This plate closes a servo motor's stator and carries its holding brake. Heights are mm from the front face.

- Outline: four flats, 39 wide, 60 across.
- Front: ring with a 55.98 spigot, 1.2 long; potting inside it ends at 1.2.
- Rear face at 6: brake body, 50 across, tapped M2.5 at radius 21.5, at 100, 228 and 344 degrees. It reacts 1.3 N m. Notches in its rim pass the housing screws; a bay in its side, outside radius 19.3 from 151 to 209 degrees plus a 3 mm round at each end, takes the leads and the earth lug.
- Brake housing: bore 55, 4.7 deep, joint watertight to IP65.
- Four M3 bolts at (27, 16.5) and each quarter turn clamp the plate forward; heads and washers stay below the rear face.
- Four M3 housing screws from behind, radius 23.4, at 29 degrees and each quarter turn, tips at 1.8.
- M3 earth screw: radius 22.2, 182 degrees.
- Lead bush, 5.6 across, at (-19.2, 10.5).
- Shaft, 15.8 across.
- 50,000 a year.

So many pockets and steps in one flat piece suit die casting, here in A380, with both sides turned afterwards so that front register and rear spigot run true.

The front register is 1.4 deep, which leaves a 4.6 mm floor. The brake's screws come through it from the front, countersunk, so nothing stands up toward the potting. On the rear, one ring does two jobs: inside, at 50.2, it surrounds the brake; outside, at 54.98, it centres the housing. It is 4.5 long and carries a groove for a 1 mm O-ring, squeezed by 25%.

Corner pockets leave 2 mm lugs under the bolt heads, which then end 0.5 below the rear face. The lead hole is 6.2, so the bush passes freely. The brake's seat is left unpainted, since the earth lug needs bare metal.

The model, in CadQuery:

```python
"""Middle plate."""

import math
import cadquery as cq

FRAME = 60  # across the flats
FLAT = 39  # width of a flat
EDGE_R = 1
RELIEF_R = 5  # the corner reliefs let a key reach the motor's mounting screws
PLATE_AT = 51
HOUSING_AT = 57
TIE_BOLT = (27, 16.5)  # one of four, set as a pinwheel
STOCK = 0.4  # left on cast faces that are machined
DRAFT = 0.5  # on the outside of the casting
LEAD_IN = 0.3  # chamfer of bores and spigots
REGISTER_PLAY = 0.02  # off each spigot's diameter
RING_REGISTER = 56
PLATE_REGISTER = 55
RING_SPIGOT = 1.2
PLATE_SPIGOT = 4.5
SPIGOT_ROOM = 0.2  # behind a spigot's end
M3 = 3
M2_5_CLEAR = 2.9
M3_CLEAR = 3.4
PLATE_L = HOUSING_AT - PLATE_AT
HEAD_POCKET_R, LUG_T = 3.1, 2  # round and under the tie bolts' heads
PLATE_BORE, BRAKE_SEAT_D = 22, 50.2  # the brake stands inside the spigot
O_GROOVE_D = 53.5
O_GROOVE_W = 1.5
O_GROOVE_AT = 58.1
LEAD_WAY, LEAD_WAY_D = (-19.2, 10.5), 6.2  # the plate passes the phase leads into the brake's bay
EARTH_SCREW_R, EARTH_SCREW_ANGLE = 22.2, 182
HOUSING_SCREW_R = 23.4
HOUSING_SCREW_ANGLE = 29
BRAKE_SCREW_R = 21.5
SPACER_ANGLES = (100, 228, 344)
SUNK_HEAD = 5.6  # ISO 10642 M2.5


def polar(radius, degrees):
    return radius * math.cos(math.radians(degrees)), radius * math.sin(math.radians(degrees))


def pinwheel(x, y):
    return [(x, y), (-y, x), (-x, -y), (y, -x)]


def lean(height, degrees):
    """How far a drafted wall moves over its height."""
    return height * math.tan(math.radians(degrees))


TIE_BOLTS = pinwheel(*TIE_BOLT)
HOUSING_SCREWS = pinwheel(*polar(HOUSING_SCREW_R, HOUSING_SCREW_ANGLE))
BRAKE_SCREWS = [polar(BRAKE_SCREW_R, a) for a in SPACER_ANGLES]
EARTH_SCREW = polar(EARTH_SCREW_R, EARTH_SCREW_ANGLE)


def turned(points):
    """A half section, revolved about the Z axis."""
    return cq.Workplane("XZ").polyline(points).close().revolve(360, (0, 0, 0), (0, 1, 0))


def body_outline():
    """Four flats between relieved corners."""
    a, b = FRAME / 2, FLAT / 2
    return (
        cq.Sketch()
        .polygon([(a, -b), (a, b), (b, b), (b, a), (-b, a), (-b, b), (-a, b),
                  (-a, -b), (-b, -b), (-b, -a), (b, -a), (b, -b), (a, -b)])
        .vertices(cq.selectors.BoxSelector((-b - 1, -b - 1, -1), (b + 1, b + 1, 1)))
        .fillet(RELIEF_R)
        .reset()
        .vertices(">X or <X or >Y or <Y")
        .fillet(EDGE_R)
        .reset()
    )


def head_pockets(z):
    """Four rounded squares that cover the lobes from the tie bolts' heads outward."""
    size = 12
    x, y = (c - HEAD_POCKET_R + size / 2 for c in TIE_BOLT)
    square = cq.Sketch().rect(size, size).vertices().fillet(HEAD_POCKET_R).reset()
    return (
        cq.Workplane("XY", origin=(0, 0, z))
        .pushPoints(pinwheel(x, y))
        .placeSketch(square)
        .extrude(LUG_T - z, taper=1)
    )


floor, seat, end = RING_SPIGOT + SPIGOT_ROOM, BRAKE_SEAT_D / 2, PLATE_L + PLATE_SPIGOT
cast_floor, cast_face = floor - STOCK, PLATE_L + STOCK
register, spigot = RING_REGISTER / 2, (PLATE_REGISTER - REGISTER_PLAY) / 2
groove, groove_at = O_GROOVE_D / 2, O_GROOVE_AT - PLATE_AT

plate = (
    cq.Workplane("XY", origin=(0, 0, -STOCK))
    .placeSketch(body_outline())
    .extrude(PLATE_L + STOCK, taper=DRAFT)
)

# pockets for the tie bolts' heads
plate = plate.cut(head_pockets(cast_face))

# the ring's register, and the cast bore
plate = plate.cut(turned([(FRAME, 0), (register + LEAD_IN, 0), (register, LEAD_IN), (register, floor), (0, floor), (0, -2), (FRAME, -2)]))
plate = plate.cut(turned([(0, cast_floor), (PLATE_BORE / 2, cast_floor), (PLATE_BORE / 2 + lean(cast_face - cast_floor, 5), cast_face), (0, cast_face)]))

# the spigot, with its O-ring groove
# the brake's seat stays bare, and the earth lug is screwed to it
plate = plate.union(turned([
    (seat, PLATE_L),
    (spigot, PLATE_L),
    (spigot, groove_at),
    (groove, groove_at),
    (groove, groove_at + O_GROOVE_W),
    (spigot, groove_at + O_GROOVE_W),
    (spigot, end - LEAD_IN),
    (spigot - LEAD_IN, end),
    (seat + LEAD_IN, end),
    (seat, end - LEAD_IN),
]))

for places, d in ((TIE_BOLTS, M3_CLEAR), ([*HOUSING_SCREWS, EARTH_SCREW], M3), ([LEAD_WAY], LEAD_WAY_D)):
    plate = plate.copyWorkplane(cq.Workplane("XY", origin=(0, 0, end))).pushPoints(places).hole(d)

# the brake's screws are sunk from below, where the workplane's y is reversed
below = cq.Workplane(cq.Plane(origin=(0, 0, floor), xDir=(1, 0, 0), normal=(0, 0, -1)))
plate = (
    plate.copyWorkplane(below)
    .pushPoints([(x, -y) for x, y in BRAKE_SCREWS])
    .cskHole(M2_5_CLEAR, SUNK_HEAD, 90)
)

result = plate
```
